A turnbuckle joins a robot's body to its swinging arm, and its two eyes must lie in one plane. On the arm's 9.525 mm pin, measured from the inner face of the arm's outer bar, a 16 mm sleeve fills the first 47.2 mm. The 20.6 mm washer beside the eye must begin at 52.16 mm. What fills the rest carries no part of the turnbuckle's force, which goes straight into the pin, and the pin's nut is only snug. It gets wet and muddy. The robot has two, for a total of 400 a year.

The part only keeps a distance, 52.16 − 47.2 = 4.96 mm, under a light axial load. Acetal is enough. It does not rust on the pin, takes up little water and so keeps its length, and lets the washer turn against it as the arm is adjusted.

At 400 a year a plain ring is turned from bar; a mould would not pay.

The outside is 22 mm, so the 20.6 mm washer rests on it over its full face and stays square to the pin. The bore is 9.8 mm, which leaves about 0.14 mm all round the pin. Both mouths have a 0.3 mm lead-in and the outer edges a 0.3 mm chamfer, so the ring drops over the pin either way round.

The model, in build123d:

```python
"""Arm spacer."""

from build123d import *

BASE = (Align.CENTER, Align.CENTER, Align.MIN)
PLATE_T = 4.76
HINGE_PLAY = 0.2  # at each face of an arm bar, whose sheet may come thick
LEAD_IN = 0.3
SPACER_BORE = 9.8
SPACER_EDGE = 0.3
WHITE_D = 22
WHITE_L = PLATE_T + HINGE_PLAY


def lead_ins(bore, bottom, top):
    """Countersinks both mouths of a bore along z."""
    with Locations(Plane.XY.offset(bottom), Plane(origin=(0, 0, top), z_dir=(0, 0, -1))):
        Cone(bore / 2 + LEAD_IN, bore / 2 - LEAD_IN, 2 * LEAD_IN, align=BASE, mode=Mode.SUBTRACT)


outside = WHITE_D
length = WHITE_L

with BuildPart() as tube:
    Cylinder(outside / 2, length, align=BASE)
    chamfer(tube.edges().filter_by(GeomType.CIRCLE), SPACER_EDGE)
    Hole(SPACER_BORE / 2)
    lead_ins(SPACER_BORE, 0, length)

result = tube.part
```
